A glass pane slides up and down in front of a clean bench. This part guides its right-hand edge; a mirrored part guides the left.

- Datum: the body's front face, at the right side of the opening, level with the sill.
- The glass is 5 mm thick, centred 6 mm ahead of the body, with its edge 15 mm outwards. It is 660 mm high, shuts 2 mm above the sill and rises 430 mm. Belts carry its weight.
- Glass must not run on metal.
- A rubber buffer, 2 mm thick, lies on the sill under glass and guide. A stop above begins 1,092 mm up.
- The body has M4 nuts 33 mm outwards, at 630, 840 and 1,050 mm.
- Up to 563 mm, a hollow post encloses the guide: its rear-facing flange is 12.5 mm ahead, its outer wall 48.8 mm outwards. Screws cannot be reached there.
- 15 to 35 °C; wiped with 70% ethanol.
- No budget for moulds; 400 a year.

The glass needs the same slot over more than a metre, so the guide is a constant profile, sawn to length and drilled. PVC is softer than glass, cannot scratch it and needs no coating.

The slot is 7 mm wide and leaves 1 mm at each face of the glass. It is 17.5 mm deep, 2.5 mm more than the glass reaches in, so the pane can shift sideways without jamming. All walls are 2.5 mm.

The channel is 12 mm deep overall and fits behind the post's flange with 0.5 mm to spare. That flange holds the lower half, where no screw can be reached. Above it, a flat flange reaching 47 mm outwards takes three screws, well clear of the slot.

The guide stands on the buffer and is 1,075 mm long. With the pane fully raised, only its top 15 mm leave the slot.

Over 20 °C, PVC grows about 210 × 0.00007 × 20 = 0.3 mm between neighbouring screws. The 5 mm holes allow 0.5 mm either way. From the foot to the top screw it grows more, 1,048 × 0.00007 × 20 = 1.5 mm. The top hole takes up only 0.5 mm of that, so the foot also presses up to 1 mm into the 2 mm rubber buffer.

The part in build123d (millimetres):

```python
"""Right guide. The origin is at its foot, on the buffer, 2 mm above the brief's datum."""

from build123d import *

WIDTH, DEPTH, HEIGHT = 1800, 747, 2040
T = 1.2
LIP = 25
BASE_Z = 670
WORK_Z = 740
DECK_Z = 1330
POST_W = 50
OUTER_X, INNER_X = WIDTH / 2, WIDTH / 2 - POST_W
HINGE_X = 865
STAY_X = 877
STAY_Z = (1875, 1500)
BACK_H = (HEIGHT - BASE_Z) / 2
BACK_PITCH = 296
SEAL_GAP = 2
REVEAL_W = 402
REVEAL_H = 535
JAMB_W = 62
LEDGE_H = 35
WINDOW_Y, WINDOW_Z = JAMB_W + REVEAL_W / 2, DECK_Z - LEDGE_H - REVEAL_H / 2
GLASS = 5
PAD = 2
PANE_X = OUTER_X - SEAL_GAP - GLASS
BLOWER_X = 437
BLOWER_Y = 665
BLOWER_HOLES = (254, 126)
PREFILTER, PREFILTER_X, PREFILTER_Y = (620, 360, 15), 400, 460
OPENING = 430
SASH_Y = -6
SASH_H = 660
SASH_TOP = WORK_Z + PAD + OPENING + SASH_H
GUIDE_L = 1075
GUIDE = [(0, 0), (0, -2.5), (17.5, -2.5), (17.5, -9.5), (0, -9.5), (0, -12), (20, -12), (20, -2.5), (47, -2.5), (47, 0)]
TUBE_Z = 1940
WIND_R = 28
TUBE_Y = SASH_Y + WIND_R
BRACKET_X = 830
LED_Y = (45, 80)
CLIP_X = 400
UV_Y = 135
SCREW_HOLE = 5
SIDES = (1, -1)
UP = (0, 0, 1)
DOWN = (0, 0, -1)
FRONT = (0, -1, 0)
REAR = (0, 1, 0)
RIGHT = (1, 0, 0)


def site(x, y, z, way):
    """A place whose z axis points along way."""
    return Location(Plane((x, y, z), x_dir=(0, way[0], 0) if way[0] else RIGHT, z_dir=way))


def spread(places, points):
    return [place * Pos(*point) for place in places for point in points]


def corners(dx, dy):
    return [(i * dx / 2, j * dy / 2) for i in SIDES for j in SIDES]


HANDS = [Rot(0, 0, 0), Rot(0, 180, 0)]     # a right-hand piece, turned over, serves on the left
TURNS = [Rot(0, 0, 0), Rot(0, 0, 180)]
HINGES, LEAF_HOLES = [Pos(i * HINGE_X, 0, HEIGHT) for i in (-1, 0, 1)], [(-20, 20), (20, 20)]
COVER_LEAVES = [hinge * TURNS[1] for hinge in HINGES]
STAY_FEET, STAY_HOLES = [site(s * STAY_X, 0, STAY_Z[0], FRONT) for s in SIDES], [(-12, 0), (12, 0)]
WALLS = [Pos(0, WINDOW_Y, WINDOW_Z) * turn for turn in TURNS]
JAMBS = [wall * Rot(a, 0, 0) * Pos(INNER_X, -REVEAL_W / 2, 0) for wall in WALLS for a in (0, 180)]
STRIPS = spread(JAMBS, [(PANE_X - SEAL_GAP - INNER_X, 0, 0)])
BACKS = [site(0, DEPTH, BASE_Z + BACK_H * (i + 0.5), REAR) for i in range(2)]
BLOWERS = [Pos(s * BLOWER_X, BLOWER_Y, DECK_Z + T) for s in (-1, 1)]
GRILLES = [Pos(s * PREFILTER_X, PREFILTER_Y, HEIGHT) for s in SIDES]
GUIDE_AT = {s: Pos(s * INNER_X, 0, WORK_Z + PAD) for s in SIDES}
BRACKETS = [Pos(0, TUBE_Y, TUBE_Z) * hand * Pos(BRACKET_X, 0, 0) for hand in HANDS]
LEDS = [site(0, y, DECK_Z, DOWN) for y in LED_Y]
UV_AT = Pos(0, UV_Y, DECK_Z + T)
BACK_HOLES = [(i * BACK_PITCH, j * (BACK_H - LIP) / 2) for i in range(-3, 4) for j in (-1, 0, 1) if j or abs(i) == 3]
GRILLE_HOLES = corners(PREFILTER[0] - 120, PREFILTER[1] + 24)
UV_HOLES = [(s * 470, 0) for s in SIDES]
STRIP_SCREWS = [site(-13, 0, z, REAR) for z in (-200, 0, 200)]
BRACKET_SCREWS = [site(45, -TUBE_Y, s * 25, FRONT) for s in SIDES]
SCREWS = {
    "back": spread(BACKS, BACK_HOLES),
    "grille": spread(GRILLES, GRILLE_HOLES),
    "hinge": spread(HINGES, LEAF_HOLES),
    "leaf": spread(COVER_LEAVES, LEAF_HOLES),
    "stay": spread(STAY_FEET, STAY_HOLES),
    "blower": spread(BLOWERS, corners(*BLOWER_HOLES)),
    "clip": spread(LEDS, [(-CLIP_X, 0), (CLIP_X, 0)]),
    "UV": spread([UV_AT], UV_HOLES),
    "strip": [strip * screw for strip in STRIPS for screw in STRIP_SCREWS],
    "guide": [site(s * (INNER_X + 33), 0, DECK_Z + 40 + 210 * i, FRONT) for s in SIDES for i in range(3)],
    "stop": [site(s * (INNER_X + 10), 0, SASH_TOP + 10, FRONT) for s in SIDES],
    "bracket": [bracket * screw for bracket in BRACKETS for screw in BRACKET_SCREWS],
}


def pierce(at, places, size):
    """Holes (a diameter) or cut-outs (width, height) at places of the product, in the piece that stands at at."""
    with Locations(*[at.inverse() * place for place in places]):
        if isinstance(size, tuple):
            Box(*size, 8, mode=Mode.SUBTRACT)
        else:
            Cylinder(size / 2, 8, mode=Mode.SUBTRACT)


s = 1

with BuildPart() as channel:
    with BuildSketch():
        Polygon(*[(s * x, y) for x, y in GUIDE][::s], align=None)
    extrude(amount=GUIDE_L, dir=UP)
    pierce(GUIDE_AT[s], SCREWS["guide"], SCREW_HOLE)

result = channel.part
```
